Nitrogen at 2 bar has to rise from a hose fitting inside a cabinet to a stainless distributor that feeds 32 jets of 1.5 mm. Take the distributor's flat underside as datum: its wall is 2 mm thick and has a 12.1 mm hole. Straight below, the line passes a 13 mm hole in the cabinet top at 229.5 mm and a 14 mm hole in the deck beneath it, and ends against the shoulder of a 12 mm brass compression fitting at 274.5 mm. The joint at the top is permanent and gas-tight. A load that has just left a furnace at up to 1200 °C cools above and in front of the line. Fifty a year.

Both ends call for 12 mm round tube, so what remains is the wall, the material and the length. A 1 mm wall leaves a 10 mm bore of 79 mm², more than the 57 mm² of all the jets, so this tube doesn't throttle them. Pressure hardly loads it: 0.2 × 12 / (2 × 1) = 1.2 MPa.

Stainless steel 304 stands the radiant heat without paint and welds to the distributor with the same filler. It is harder than the fitting's brass ferrule, which can't bite into it and holds by friction. That is enough here, as the gas pushes the joint apart with only 0.2 × π × 12² / 4 = 23 N, and the 1 mm wall bears the ferrule's squeeze.

The length is 277.5 mm: 274.5 mm to the fitting's shoulder and 3 mm into the distributor, which takes the end 1 mm past the inner face of its wall. The tube is sawn square and needs no bend or thread.

The part in CadQuery (millimetres):

```python
"""Quench riser. Its foot, on the fitting's shoulder, is at z = 0; the underside of the distributor (HEADER) is at z = 274.5."""

import cadquery as cq

HEADER = 25
HEADER_Z = 922
RISER_D = 12
RISER_FOOT = 635
TUBE_WALL = 1
outer = RISER_D
inner = RISER_D - 2 * TUBE_WALL
height = HEADER_Z - HEADER / 2 + 3 - RISER_FOOT

result = (
    cq.Workplane("XY")
    .circle(outer / 2)
    .circle(inner / 2)
    .extrude(height)
)
```
